The underside of a gantry's welded bridge, from which four stapling heads hang and travel.

- Datum: middle of the underside; x across, y along.
- Size 20 rails, 20 mm wide and 1,300 long, at x = ±45 and ±155; M5 every 120 mm.
- Drive-screw housings: M5 at x = ±(100 ± 24.5), y = 0, ±647 and ±675, level with the rails.
- Above: a box 200 mm wide.
- Long edges: a lip 20 mm wide and 25 mm high welded on top along each, and sensor tabs welded on at y = ±590.
- Below: a leg at each end, from y = ±702 outward, its 6 mm sides welded on at x = ±182.
- End plates at y = ±820: M6 into the edge at x = ±25 and ±175.
- Cable-chain feet: M5 at x = ±(135 ± 12), y = ±242.
- Air receiver: M6 at x = 28, y = 460 and 660.
- Ways for four cables in 22 mm grommets at (±58, ±790) and a 4 mm grease tube at (52, -745).
- Each head pushes up with 480 N at x = ±120.
- One part per bridge, 6 a year; one milling after welding is allowed.

Welding pulls a plate out of flat, and rails need a true seat. So the deck starts as 12 mm S235, laser-cut to 370 x 1,640 mm, and gets two seats milled 2 mm deep after the box, lips and sensor tabs are welded on. The legs must be welded on after that: they would bar the cutter from the ends, and their own welds start at y = ±702, past the rails and housings. Each runs the full length from x = 35 to 167. Rails and screw housings share it, which keeps them level with each other. The inner rail lies against the edge at x = 35; the outer side has 2 mm spare.

The 10 mm left is enough. A head's push puts about 327 N on the outer rail, 55 mm outside the box wall: 18 N·m over a 77 mm guide block gives 14 MPa.

The end threads at x = ±25 and ±175 fall outside the seats, in full thickness. Four 9 mm holes on the centreline drain the box while it lies flat, as after washing for paint. They don't serve in the machine: there the bridge leans at 70°, and water would run past them to the box's ribs and the lower end plate.

CAD program (build123d, mm):

```python
"""Deck. The underside of the bridge, with y = 0 at its middle; its two seats are milled after the box, lips and sensor tabs are welded on, before the legs."""

from build123d import *

PITCH = {4: 0.7, 5: 0.8, 6: 1.0, 8: 1.25, 10: 1.5, 12: 1.75, 16: 2.0, 20: 2.5}
EDGE_BREAK = 0.3
TABLE_W = 1300
MID = TABLE_W / 2
SEAT, SEAT_SPARE = 2, 2  # how deep seats are milled after welding, and the room on their free side
RAIL_20 = (20, 17.5, 6, 9.5, 8.5)
RAIL_PITCH = 60
BRIDGE_L = 1640
BRIDGE_W = 370
DECK_T = 12
END_SCREW_X = (25, 175)
DRAIN_D, DRAIN_Y = 9, (-640, -200, 200, 640)
CABLE_HOLE_D = 22
CABLE_HOLE_X = 58
CABLE_HOLE_Y = -140
GREASE_HOLE = 7
GREASE_DECK = (52, -95)
TANK_X = -35
TANK_Y = 1210
TANK_FEET = (63, 200)
Y_X = 100
Y_RAIL_BESIDE = 55
Y_RAIL_L = 1300
Y_FACE = -47
HOUSING_HOLES = [(x, y) for x in (-24.5, 24.5) for y in (22, 50)]
CHAIN_X = 135
CHAIN_FIXED = 420
Y = Vector(0, 1, 0)


def span(width, middle=0.0):
    return middle - width / 2, middle + width / 2


def corners(a, b):
    return [(u, v) for u in span(a) for v in span(b)]


def row_of(length, pitch):
    """Even steps about the middle of a length."""
    count = int((length / 2 - 20) // pitch)
    return [k * pitch for k in range(-count, count + 1)]


def block(x, y, z, mode=Mode.ADD):
    """A box between limits, in the part that is being built."""
    with Locations((min(x), min(y), min(z))):
        Box(abs(x[1] - x[0]), abs(y[1] - y[0]), abs(z[1] - z[0]), align=Align.MIN, mode=mode)


def boss(d, starts, way, length, mode=Mode.ADD):
    add([Solid.make_cylinder(d / 2, length, Plane(Vector(start), z_dir=way)) for start in starts], mode=mode)


def drill(d, starts, way, depth):
    boss(d, starts, way, depth, Mode.SUBTRACT)


def tap(m, starts, way, depth):
    """Blind threads, with three pitches of core hole under them."""
    drill(m, starts, way, depth)
    drill(round(m - PITCH[m], 1), starts, way, depth + 3 * PITCH[m])


def y_rail_x():
    return [side * Y_X + x for side in (-1, 1) for x in span(2 * Y_RAIL_BESIDE)]


def tank_screws():
    return [(TANK_X + TANK_FEET[0], TANK_Y + y) for y in span(TANK_FEET[1])]


def deck_seat(flank):
    """The limits in x of the seat for a flank's two rails and its screws' housings; the inner rail lies against its edge."""
    return [flank * x for x in (Y_X - Y_RAIL_BESIDE - RAIL_20[0] / 2, Y_X + Y_RAIL_BESIDE + RAIL_20[0] / 2 + SEAT_SPARE)]


with BuildPart() as part:
    with BuildSketch():
        Rectangle(BRIDGE_W, BRIDGE_L)
        with Locations(*((x, y) for x in y_rail_x() for y in row_of(Y_RAIL_L, 2 * RAIL_PITCH))):  # every second hole of the rails
            Circle(2.5, mode=Mode.SUBTRACT)
        with Locations(*((side * Y_X + x, end * (Y_FACE + y - MID)) for x, y in HOUSING_HOLES for side in (-1, 1) for end in (-1, 1)),
                       *((side * Y_X + x, 0) for x, _ in HOUSING_HOLES[::2] for side in (-1, 1)),
                       *((side * CHAIN_X + x, end * (CHAIN_FIXED - 12 - MID)) for x in span(24) for side in (-1, 1) for end in (-1, 1))):
            Circle(2.5, mode=Mode.SUBTRACT)
        with Locations(*((x, y - MID) for x, y in tank_screws())):
            Circle(3, mode=Mode.SUBTRACT)
        with Locations(*corners(2 * CABLE_HOLE_X, 2 * (MID - CABLE_HOLE_Y))):
            Circle(CABLE_HOLE_D / 2, mode=Mode.SUBTRACT)
        with Locations((GREASE_DECK[0], GREASE_DECK[1] - MID)):
            Circle(GREASE_HOLE / 2, mode=Mode.SUBTRACT)
        with Locations(*((0, y) for y in DRAIN_Y)):
            Circle(DRAIN_D / 2, mode=Mode.SUBTRACT)
    extrude(amount=DECK_T)
    chamfer(part.edges().filter_by(Axis.Y).group_by(Axis.Z)[0], EDGE_BREAK)
    for flank in (-1, 1):
        block(deck_seat(flank), span(BRIDGE_L), (0, SEAT), Mode.SUBTRACT)
    for end in (-1, 1):
        tap(6, [(side * x, end * BRIDGE_L / 2, DECK_T / 2) for x in END_SCREW_X for side in (-1, 1)], -end * Y, 15)

result = part.part
```
